The crank of a plunger pump cannot be threaded through closed rods, so each rod's big end is split across the crankpin's axis. This part is the removable half.

From that axis, in mm:
- Crankpin Ø42.94, 23 wide, ground steel.
- Rod half: flat joint on the axis, 22 wide, with steps beyond ±31.3 that drop 1.8 below the joint; M6 threads at ±27.
- Screws M6 × 30, heads Ø10, on 0.5 mm washers; at least 12 of thread must reach the rod.
- Room: 33 away from the joint, ±34.5 across.
- Load: about 0.5 kN, pulling the cap off the rod on the return stroke.
- Oil arrives by splash.

Volume: 24,000 a year.

With only 0.5 kN to hold, the cap needs stiffness and a true bore more than strength. It is die cast in aluminium A380, the joint and lips are milled, and the 43 mm bore is finished with the cap bolted to its rod. The two then stay together.

The shell is 5 mm thick. Two bosses, 16.5 mm high, carry the screws, which leaves 13 mm of thread for the rod. The holes are 6.4 mm, so the screws do not locate the cap.

Two lips do that. They start at ±31.32 mm, 0.02 mm outside the rod's steps, and are 1.5 mm high against a 1.8 mm step, so the joint faces always meet first.

A 4 mm hole through the crown lets splashed oil in, and a relief along both joint edges spreads it. The bosses end 33.5 mm from the axis, 1 mm inside the room.

The model, in FreeCAD:

```python
"""Rod cap."""

import math

import FreeCAD as App
import Part
from FreeCAD import Vector

DRAFT = 1.5
BIG_END_D = 43
ROD_W = 22
ROD_SHELL_R = 26.5
ROD_BOLT_Z = 27
ROD_BOSS_R = 6.5
CAP_BOSS = 16.5
CAP_HOLE_D = 6.4
LIP_AT = 31.32
LIP_HEIGHT = 1.5
CAP_OIL_D = 4


def cylinder_along_x(r):
    return Part.makeCylinder(r, 2 * ROD_W, Vector(ROD_W, 0, 0), Vector(-1, 0, 0))


def big_end_bore():
    """The room of the crankpin, with an oil relief cast along both joint edges; the bore lies along x."""
    r = BIG_END_D / 2
    outline = [(r + 1, -2), (r - 1.2, 6), (1.2 - r, 6), (-r - 1, -2), (r + 1, -2)]
    wire = Part.makePolygon([Vector(-ROD_W, y, z) for y, z in outline])
    relief = Part.Face(wire).extrude(Vector(2 * ROD_W, 0, 0))
    return cylinder_along_x(r).fuse(relief)


def drafted_bar(width, length, height, draft):
    """A bar along y on the joint face, its two long sides leaning inwards."""
    bottom = width / 2
    top = bottom - height * math.tan(math.radians(draft))
    outline = [(-bottom, 0), (bottom, 0), (top, height), (-top, height), (-bottom, 0)]
    wire = Part.makePolygon([Vector(x, -length / 2, z) for x, z in outline])
    return Part.Face(wire).extrude(Vector(0, length, 0))


def rod_cap_casting():
    """From its joint face toward +z, with two bosses for the screws."""
    sides = drafted_bar(ROD_W, 60, 30, 1)
    boss_end = Part.makeCone(
        ROD_BOSS_R,
        ROD_BOSS_R - CAP_BOSS * math.tan(math.radians(DRAFT)),
        CAP_BOSS,
        Vector(0, ROD_BOLT_Z, 0),
        Vector(0, 0, 1),
        180,
    )
    bosses = drafted_bar(2 * ROD_BOSS_R, 2 * ROD_BOLT_Z, CAP_BOSS, DRAFT).multiFuse(
        [boss_end, boss_end.rotated(Vector(0, 0, 0), Vector(0, 0, 1), 180)]
    ).removeSplitter()
    # lips
    between_lips = Part.makeBox(
        ROD_W, 2 * LIP_AT, 4 * LIP_HEIGHT, Vector(-ROD_W / 2, -LIP_AT, -2 * LIP_HEIGHT)
    )
    lips = [
        Part.makeCylinder(ROD_BOSS_R, LIP_HEIGHT, Vector(0, y, -LIP_HEIGHT)).cut(between_lips)
        for y in (-ROD_BOLT_Z, ROD_BOLT_Z)
    ]
    return (
        cylinder_along_x(ROD_SHELL_R)
        .common(sides)
        .multiFuse([bosses] + lips)
        .cut(big_end_bore())
    )


screw_holes = [
    Part.makeCylinder(CAP_HOLE_D / 2, ROD_SHELL_R + 1, Vector(0, y, 0))
    for y in (-ROD_BOLT_Z, ROD_BOLT_Z)
]
oil_hole = Part.makeCylinder(CAP_OIL_D / 2, ROD_SHELL_R + 1)

result = rod_cap_casting().cut(screw_holes + [oil_hole]).removeSplitter()
Part.show(result)
```
